Design the intermediate gear between a servo motor and the reducer that rolls a robot's forearm.

- Datum: the front face of the driven wheel's teeth.
- Driven wheel: module 2, 60 teeth, from 0 to 16 mm, its axis 120 mm from this gear's.
- Motor pinion: module 2, 25 teeth, from 25 to 39 mm, its axis 85 mm away on the opposite side.
- Support: a fixed pin carries two 6002 bearings (15 x 32 x 9), one at each end of the gear.
- The gear goes sideways into a slot whose walls stand at -6 and 44 mm; flanged spacers on the pin need nearly 6 mm at each end.
- Load: 8 N m peak at the pinion, 1,500 rpm at the gear, both directions.
- Runs in grease in a closed chamber; low weight helps, as it rides on the arm.
- Volume: 300 a year.

The two mates lie in different planes, so one gear has to span both. The centre distances fix 60 teeth. A width of 38 mm covers the whole wheel and 13 of the pinion's 14 mm, and leaves the spacers their room.

The tooth force is only 8 N m / 25 mm = 320 N. Hard flanks are there for wear: 16MnCr5, turned, hobbed through and case-hardened, with the bearing seats ground afterwards.

Each end has a 31.99 mm seat, 9 mm deep, so the bearing presses in flush against a shoulder. Between them the bore narrows to 28 mm.

A solid blank this wide would weigh over 3 kg. Eight 24 mm holes on a 76 mm circle take out about 1.1 kg, and leave 7.5 mm of rim under the teeth and 10 mm round the bearings.

CAD program (build123d, mm):

```python
"""Roll idler."""

import math
from collections import namedtuple
from build123d import *

X, Y, Z = Vector(1, 0, 0), Vector(0, 1, 0), Vector(0, 0, 1)
PITCH = {3: 0.5, 4: 0.7, 5: 0.8, 6: 1, 8: 1.25, 10: 1.5, 12: 1.75, 13.16: 1.337, 16: 2, 20: 2.5}
CLEAR = {3: 3.4, 4: 4.5, 5: 5.5, 6: 6.6, 8: 9, 10: 11, 12: 13.5, 16: 17.5, 20: 22}
COUNTERSINK = 2.24  # ISO 10642: the head across, in diameters
KEY = {12: (4, 1.8), 14: (5, 2.3), 15: (5, 2.3), 24: (8, 3.3), 30: (8, 3.3)}  # DIN 6885: width, depth in the hub
TIGHT = 0.01
LEAD_IN = 0.8
Bore = namedtuple("Bore", "name floor d height rough kind", defaults=(0, "clear"))  # kind: clear, fit or face
Flat = namedtuple("Flat", "name floor length width height cutter")
Holes = namedtuple("Holes", "name mouth points d depth kind sink", defaults=("through", None))
Turned = namedtuple("Turned", "start outside inside groove cone flare", defaults=((), None, None, None))  # steps of (diameter, up to z); cone, flare: radial, long
Gear = namedtuple("Gear", "teeth face blank bore set_screw cuts", defaults=(None, ()))


def at(origin, up=Z, along=None):
    """A work plane."""
    return Plane(origin, along or (Y if abs(Vector(up).X) > 0.999 else X), up)


def polar(radius, degrees):
    return radius * math.cos(math.radians(degrees)), radius * math.sin(math.radians(degrees))


def circle_of(pcd, count, start=None):
    return [polar(pcd / 2, (180 / count if start is None else start) + 360 * k / count) for k in range(count)]


CROSS_BEARING = (15, 32, 9)
MODULE = 2
BACKLASH = 0.05
ROLL_IDLER_W, ROLL_IDLER_BORE = 38, CROSS_BEARING[1] - TIGHT  # a 6002 at each end, against a shoulder
ROLL_IDLER = Gear(60, (0, ROLL_IDLER_W), Turned(0, [(124, ROLL_IDLER_W)], [(ROLL_IDLER_BORE, CROSS_BEARING[2]), (28, ROLL_IDLER_W - CROSS_BEARING[2]), (ROLL_IDLER_BORE, ROLL_IDLER_W)]), ROLL_IDLER_BORE,
                  cuts=[Holes("lightening holes", at((0, 0, 38)), circle_of(76, 8), 24, 38)])


def outline(points):
    """A face through corners (x, y), or (x, y, radius) where one is rounded."""
    corners, edges = [], []
    for k, point in enumerate(points):
        before, here, after = (Vector(*p[:2]) for p in (points[k - 1], point, points[(k + 1) % len(points)]))
        a, b = (before - here).normalized(), (after - here).normalized()
        if len(point) == 2:
            corners.append([here])
            continue
        half, radius = math.radians(a.get_angle(b)) / 2, point[2]
        corners.append([here + a * (radius / math.tan(half)), here + (a + b).normalized() * (radius / math.sin(half) - radius), here + b * (radius / math.tan(half))])
    for corner, following in zip(corners, corners[1:] + corners[:1]):
        if len(corner) == 3:
            edges.append(Edge.make_three_point_arc(*corner))
        edges.append(Edge.make_line(corner[-1], following[0]))
    return Face(Wire(edges))


def spun(points, plane=Plane.XY, angle=360):
    """A half section (r, z) revolved about the plane's z; a sector lies evenly about its x."""
    return plane.location * Solid.revolve(Plane.XZ * outline(points), angle, Axis.Z).rotate(Axis.Z, -angle / 2)


def oblong(x0, x1, y0, y1, radius):
    return [(x0, y0, radius), (x1, y0, radius), (x1, y1, radius), (x0, y1, radius)]


def turned_lines(piece, edge=0.5):
    """Outer and inner line (r, z) of a turned piece, with a lead-in on every free edge."""
    def line(steps, way):
        points, low = [], piece.start
        for k, (d, high) in enumerate(steps):
            for z, other, inward in ((low, k - 1, 1), (high, k + 1, -1)):
                free = (d - steps[other][0]) * way / 2 if 0 <= other < len(steps) else 1
                cut = min(edge, (high - low) / 3) if free > edge and d else 0
                points += [(d / 2 - way * cut, z), (d / 2, z + inward * cut)][::inward] if cut else [(d / 2, z)]
            low = high
        return points
    end = piece.outside[-1][1]
    outer, inner = line(piece.outside, 1), line(piece.inside, -1) or [(0, piece.start), (0, end)]
    if piece.cone:
        outer[:2] = [(outer[1][0] - piece.cone[0], piece.start), (outer[1][0], piece.start + piece.cone[1])]
    if piece.flare:
        r, (wider, length) = inner[1][0], piece.flare
        inner = [(r + wider, piece.start), (r, piece.start + length), (r, end - length), (r + wider, end)]
    return outer, inner


def half_section(piece, edge=0.5):
    outer, inner = turned_lines(piece, edge)
    return Plane.XZ * outline(outer + inner[::-1])


def tap_drill(size):
    return round(size - PITCH[size], 1)


def countersink(holes):
    return round(COUNTERSINK * next(size for size, clear in CLEAR.items() if clear == holes.d), 2)


def hole_section(holes):
    r, depth = holes.d / 2, holes.depth
    if holes.kind == "tap":
        core, floor = tap_drill(holes.d) / 2, depth + 2 * PITCH[holes.d]
        return [(0, 0), (0, -floor), (core, -floor), (core, -depth), (r, -depth), (r, 0)]
    if holes.kind == "ream":
        return [(0, 0), (0, -depth - 1), (r - 0.1, -depth - 1), (r - 0.1, -depth), (r, -depth), (r, 0)]
    mouth = [(r, -holes.sink[1]), (holes.sink[0] / 2, -holes.sink[1]), (holes.sink[0] / 2, 0)] if holes.sink else [(r, 0)]
    if "countersunk" in holes.kind:
        mouth = [(r, r - countersink(holes) / 2), (countersink(holes) / 2, 0)]
    return [(0, 0), (0, -depth), (r, -depth), *mouth]


def machine(cuts):
    """Takes seats, flats and holes out of the piece that is being built."""
    for cut in cuts:
        if isinstance(cut, Flat):
            shape = oblong(-cut.length / 2, cut.length / 2, -cut.width / 2, cut.width / 2, cut.cutter / 2)
            extrude(cut.floor * outline(shape), cut.height, dir=cut.floor.z_dir, mode=Mode.SUBTRACT)
        elif isinstance(cut, Bore):
            r, h = cut.d / 2, cut.height
            mouth = [(r, h - LEAD_IN), (r + LEAD_IN, h)] if cut.kind == "fit" else [(r, h)]
            add(spun([(0, 0), (r, 0), *mouth, (0, h)], cut.floor), mode=Mode.SUBTRACT)
    holes = [cut.mouth.location * Pos(x, y) * spun(hole_section(cut)) for cut in cuts if isinstance(cut, Holes) for x, y in cut.points]
    if holes:
        add(holes, mode=Mode.SUBTRACT)


def half_tooth(radius, pitch_radius, teeth):
    """Half the angle, in degrees, that a 20 degree involute tooth fills at a radius."""
    involute = lambda a: math.tan(a) - a
    base = pitch_radius * math.cos(math.radians(20))
    return math.degrees(math.pi / 2 / teeth - BACKLASH / 2 / pitch_radius + involute(math.radians(20)) - involute(math.acos(min(base / radius, 1))))


def tooth_gaps(teeth):
    """All that the hob takes from the rim; a tooth stands on +x."""
    r = MODULE * teeth / 2
    root, tip = r - 1.25 * MODULE, r + MODULE + 0.2
    foot = max(r * math.cos(math.radians(20)), root + 0.4)
    flank = lambda k, side: [polar(radius, 360 * k / teeth + side * half_tooth(radius, r, teeth)) for radius in (root, foot, (foot + tip) / 2, tip)]
    edges = []
    for k in range(teeth):
        up, down = flank(k, -1), flank(k, 1)[::-1]
        edges += [Edge.make_line(*up[:2]), Edge.make_three_point_arc(*up[1:]), Edge.make_line(up[3], down[0]),
                  Edge.make_three_point_arc(*down[:3]), Edge.make_line(*down[2:]), Edge.make_line(down[3], flank(k + 1, -1)[0])]
    return Face(Wire.make_circle(tip + 2), [Wire(edges)])


def keyway(bore):
    width, depth = KEY[bore]
    return outline([(0, -width / 2), (bore / 2 + depth, -width / 2), (bore / 2 + depth, width / 2), (0, width / 2)])


def set_screw_hole(gear):
    hub = next(d for d, z in gear.blank.outside if z > gear.set_screw) / 2
    return Holes("set screw", at((-hub, 0, gear.set_screw), -X), [(0, 0)], 5, hub - gear.bore / 2 + 1, "tap through")


gear = ROLL_IDLER

with BuildPart() as wheel:
    revolve(half_section(gear.blank))
    extrude(Pos(0, 0, gear.face[0]) * tooth_gaps(gear.teeth), gear.face[1] - gear.face[0], dir=Z, mode=Mode.SUBTRACT)
    if gear.set_screw:
        extrude(keyway(gear.bore), 100, both=True, mode=Mode.SUBTRACT)
        machine([set_screw_hole(gear)])
    machine(gear.cuts)

result = wheel.part
```
